The moving frame of a lift mast has two upright channels joined at the top. This part joins them at the foot and also signals the end of the lift.

- Datum: the rear faces of the uprights, x forward, and the top of the truck's floor plate, z up. The uprights' facing edges are 510 apart.
- When the frame is down, keep at least 4 clear of the floor plate.
- Fixed parts and the carriage pass at x = 18 in front. Behind, an inductive switch has its face at x = -5 and a range of 10; the fixed plate that it stands on has its front edge at x = -4.
- The switch is fixed, with its middle at z = 1,481. It must trip about 4 before the frame's stroke of 1,400 ends.
- Side push on the frame, which is 1,792 high: 0.7 kN.
- 60 a year.

One flat bar of S355, cut by laser to 510 x 80 x 12, does both jobs. It is welded between the edges of the uprights with its rear face flush with theirs. That sets the gap to the switch at 5, half its range, and leaves 6 in front and 4 to the plate under the switch.

The frame acts as a portal against the side push: 0.7 kN x 1,792 / 4 = 0.31 kN m at each corner. On edge, 12 x 80 has a modulus of 12,800 mm³, so the stress is 24 MPa.

The lower edge hangs 5 above the floor plate when the frame is down. With 80 of height, the top edge then passes the switch's middle about 4 before the stroke ends. The member is its own switch flag, and there is no bracket to bend or adjust. It has no holes and no handed side.

The model, in CadQuery:

```python
"""Cross member. Its top edge trips the limit switch just before the stroke ends.

Here z counts from its lower edge, which is 5 above the floor plate when the frame is down.
"""

import cadquery as cq

CHANNEL = (100, 55, 15)
INNER_Y = 310
INNER_EDGE = INNER_Y - CHANNEL[1]
CROSS_H = 80
CROSS_T = 12

plate = cq.Workplane("XY").box(CROSS_T, 2 * INNER_EDGE, CROSS_H, centered=(False, True, False))

result = plate
```
